In the open well of a toy robot a folding neck rises from its gearbox. This cover hides the gearbox, keeps fingers out and clamps the inner edge of a speaker mesh. Coordinates: x left, y rear, z up, from the floor under the wheel axle.

- It stands on the well's floor, z 32, which is 1.8 mm thick. The mesh, 0.5 mm thick, lies on that floor around the front.
- Floor holes of 2.9 mm: for thread-forming screws 2.6 x 8, driven from below, at (0, -151) and (±26.5, -108), for location at (±28.5, -79).
- Keep 7 mm driver holes at (±35, -117) open.
- The neck is 38 mm wide and folds 70 degrees forward about y -108, z 64. Upright, its toe reaches y -144 and its rear wall y -89.
- The gearbox behind the neck, with its shaft and switches, fills x ±22, back to y -69 and up to z 55. The neck's gear, x -19 to -16, reaches y -83 as it folds.
- The head folds over the front: ahead of y -81 stay under z 71 at y -100, rising 0.28 per mm.
- Quantity: 50,000 a year.

The cover has to be high enough at the rear to hide the pivot, yet low at the front for the head. So the roof slopes: z 69 at y -100, rising 0.28 per mm to a peak near y -80, which leaves 2 mm under the head's limit.

It is an ABS moulding with 1.8 mm walls, drafted upwards and parted under its foot. The slot is cut for the neck's 38 mm with 0.2 mm to spare on each side at its front and 0.4 mm at y -99, too narrow for a finger, and has a notch at the rear for the gear. It is cut only above z 53, so the walls below stay whole. The upright neck shuts the slot, but its front is flat above the toe, so a gap of some 15 mm opens ahead of it halfway through the fold and then closes again, and a finger can be pinched there. The cover can't fill that gap, as the neck sweeps through it, but the neck can. Its designer is asked for a hollow bulge on the front, closed all round and as wide as the neck, from the toe up to z 92 and rounded at 36 mm about the pivot, as the neck is put in upright from below and the slot reaches only 36.3 mm ahead of the pivot. It sinks into the cover where the toe has gone before, and the slot's front edge, 37.1 mm from the pivot, leaves it 1.1 mm. Only over its top does a gap remain, of under 5 mm, near the end of the fold. The neck's drive must keep its clutch as well, which slips at 0.3 N m at most: without the bulge, on a finger 8 mm thick, 26 mm from the pivot, that is 12 N, besides the head's weight. Behind the neck a second gap opens, as folding lifts the rear wall out of the slot: some 16 mm at the full fold. It shuts on a finger when the neck rises, and the cover can't fill it either, as the rear wall sweeps through it. There the same finger is 19 mm from the pivot, and the clutch lets through up to 16 N. The neck can't fill this gap, as the gearbox stands under its rear wall. So fingers aren't kept out there, and the lead engineer has to choose: accept that force, or halve the fold to 35 degrees, which keeps the gap under 5 mm.

A flange 105 x 73 mm runs round the foot at z 32.5. The three screw bosses go 0.5 mm lower and stand on the well's floor, so tightening them leaves just the mesh's thickness under the flange. Two pegs locate the piece, and the flange is notched for the driver. The front screw has a post of its own, 14 mm across, that flares into the front wall. Outer edges are rounded to 2.4 mm for hands.

The part in CadQuery (millimetres):

```python
"""Pedestal."""

import math
import cadquery as cq

WALL = 1.8
DRAFT = 0.75
PILOT = 2.05
CLEAR = 2.9
BOSS = 5.6
OVAL_Y = -100
WELL_Z = 32
DRIVER_D = 7  # holes in the well's floor under the head's screws
DESK_Z, DESK_RISE, DESK_PEAK = 69, 0.28, -81
PEDESTAL_PLAN, DESK_EDGE_R = [(25, -150, 6), (31, -112, 60), (28, -63, 14)], 2.4
PEDESTAL_FOOT = (-163, -58, 36.5, WELL_Z + 0.5)
PEDESTAL_POST = (-151, 14, 52)
PEDESTAL_SCREWS, PEDESTAL_PEGS = [(0, PEDESTAL_POST[0]), (26.5, -108), (-26.5, -108)], [(28.5, -79), (-28.5, -79)]
NECK_W, NECK_Y = 38, -108
TOE = (-35.7, -8.6)
CAP_SCREWS = [(35, -117), (31.5, -61)]


def tan(degrees):
    return math.tan(math.radians(degrees))


def level(y, z, rise):
    """The height at y of a sloping plane."""
    return z + rise * (y - OVAL_Y)


def peg(x, y, z0, z1, d, draft=DRAFT):
    """A round boss or core pin, d across at z0 and thinner towards z1."""
    plane, long = cq.Plane((x, y, z0), (0.6, 0.8, 0), (0, 0, z1 - z0)), abs(z1 - z0)
    if draft:
        solid = cq.Solid.makeCone(d / 2, d / 2 - long * tan(draft), long)
    else:
        solid = cq.Solid.makeCylinder(d / 2, long)
    return cq.Workplane(obj=solid.moved(cq.Location(plane)))


def rounded(corners, inset=0):
    """A closed outline through corners (x, y, radius), anticlockwise, moved inwards by inset."""
    arcs = []
    for before, here, after in zip(corners[-1:] + corners[:-1], corners, corners[1:] + corners[:1]):
        p = cq.Vector(*here[:2])
        a, b = (p - cq.Vector(*before[:2])).normalized(), (cq.Vector(*after[:2]) - p).normalized()
        turn = math.atan2(a.cross(b).z, a.dot(b))
        middle = cq.Vector(-a.y - b.y, a.x + b.x).normalized()
        p = p + middle * (inset / math.cos(turn / 2))
        r = max(here[2] - math.copysign(1, turn) * inset, 0.3) if here[2:] and here[2] else 0
        back = r * abs(math.tan(turn / 2))
        arcs.append((p - a * back, p + middle * math.copysign(r / math.cos(turn / 2) - r, turn), p + b * back, r))
    edges = []
    for (start, mid, end, r), following in zip(arcs, arcs[1:] + arcs[:1]):
        if r:
            edges.append(cq.Edge.makeThreePointArc(start, mid, end))
        edges.append(cq.Edge.makeLine(end, following[0]))
    return cq.Wire.assembleEdges(edges)


def block(corners, z0, z1, inset=0, draft=DRAFT):
    """A drafted solid on a rounded outline."""
    first = rounded(corners, inset).moved(cq.Location((0, 0, z0)))
    last = rounded(corners, inset + abs(z1 - z0) * tan(draft)).moved(cq.Location((0, 0, z1)))
    return cq.Workplane(obj=cq.Solid.makeLoft([first, last], True))


def symmetric(half):
    """A whole outline from the corners of its left half, listed from front to rear."""
    return list(half) + [(-x, *rest) for x, *rest in reversed(half)]


def pilot(x, y, z, deep):
    """The cored hole for a screw that enters at z, with its lead-in."""
    return (
        cq.Workplane("XZ", origin=(x, y, z))
        .polyline([
            (0, -0.01),
            (PILOT / 2 + 0.3, -0.01),
            (PILOT / 2 + 0.03, 0.4),
            (PILOT / 2 + 0.03 - deep * tan(0.55), deep),
            (0, deep),
        ])
        .close()
        .revolve(360, (0, 0), (0, 1))
    )


def column(x, y, z0, z1, d):
    """A drafted column that ends d across at z1."""
    return peg(x, y, z0, z1, d + 2 * abs(z1 - z0) * tan(DRAFT))


def oval(row, inset=0, lift=0, form=2.6, count=24):
    """A closed spline round a row of sizes; it starts at the front."""
    front, rear, half, z = row
    points = []
    for k in range(count):
        angle = 2 * math.pi * k / count
        across, along = (math.copysign(abs(v) ** (2 / form), v) for v in (round(math.sin(angle), 9), round(math.cos(angle), 9)))
        y = (front + rear) / 2 - ((rear - front) / 2 - inset) * along
        points.append(cq.Vector((half - inset) * across, y, z + lift))
    return cq.Wire.assembleEdges([cq.Edge.makeSpline(points, periodic=True, parameters=list(range(count + 1)))])


def desk(depth=0):
    """The pedestal's skin, or the room inside it."""
    y, d, top = PEDESTAL_POST
    sides = block(symmetric(PEDESTAL_PLAN), WELL_Z + 0.5 - depth, 85, depth, 1)
    peak = level(DESK_PEAK, DESK_Z, DESK_RISE)
    roof = rounded([(-170, 20), (-55, 20), (-55, peak - 26), (DESK_PEAK + 3, peak + 3 * DESK_RISE, 12), (-170, level(-170, DESK_Z, DESK_RISE))], depth)
    roof = roof.moved(cq.Location(cq.Plane.named("YZ", (-50, 0, 0))))
    body = sides.intersect(cq.Workplane(obj=cq.Solid.extrudeLinear(roof, [], cq.Vector(100, 0, 0))))
    if depth:
        post = peg(0, y, WELL_Z + 0.5 - depth, top - depth, d - 2 * depth)
        return body.union(post.edges(">Z").fillet(DESK_EDGE_R - depth))
    # The post flares into the front wall, and the edges of both are rounded
    post = block(symmetric([(d / 2 - 1, y - d / 2, 5.5), (d / 2 + 0.8, y + 0.4, 4), (d + 3, y + 3), (d + 3, y + 6)]), WELL_Z + 0.5, top)
    post = post.edges(">Z").filter(lambda edge: edge.Center().y < y + 3).fillet(DESK_EDGE_R)
    body = (
        body.edges()
        .filter(lambda edge: edge.BoundingBox().zmin > WELL_Z + 5)
        .filter(lambda edge: abs(edge.Center().x) > 1 or not NECK_Y < edge.Center().y < PEDESTAL_PLAN[2][1] - 4)
        .fillet(DESK_EDGE_R)
    )
    return body.union(post)


def neck_slot():
    half = NECK_W / 2 + 0.6
    side = [(half, NECK_Y + TOE[0] - 1), (half, NECK_Y + 9), (half + 1.6, NECK_Y + 9), (half + 1.6, NECK_Y + half)]
    return block([*side, (5 - half, NECK_Y + half), (5 - half, NECK_Y + 26), (-half, NECK_Y + 26), *[(-x, y) for x, y in [(half, NECK_Y + half), *side[::-1]]]], 85, 53)


foot = PEDESTAL_FOOT[3]
rim = cq.Solid.makeLoft([oval(PEDESTAL_FOOT), oval(PEDESTAL_FOOT, 0.05, 1.2), oval(PEDESTAL_FOOT, 1.2, 2.4)], True)
pedestal = desk().union(cq.Workplane(obj=rim)).cut(desk(WALL)).cut(neck_slot())

room = desk(WALL / 2)
for x, y in PEDESTAL_SCREWS:
    boss = column(x, y, 80, WELL_Z, BOSS).intersect(room).union(column(x, y, foot + 2, WELL_Z, BOSS))
    pedestal = pedestal.union(boss)
for x, y in PEDESTAL_SCREWS:
    pedestal = pedestal.cut(pilot(x, y, WELL_Z, 17 if y < NECK_Y else 22))

# Pegs that locate it, and the way of the driver past its foot
for x, y in PEDESTAL_PEGS:
    pedestal = pedestal.union(peg(x, y, foot + 0.5, WELL_Z - WALL, CLEAR - 0.05, 2))
x, y = CAP_SCREWS[0]
for side in (1, -1):
    pedestal = pedestal.cut(peg(side * x, y, foot, foot + 3, DRIVER_D, 0))

result = pedestal
```
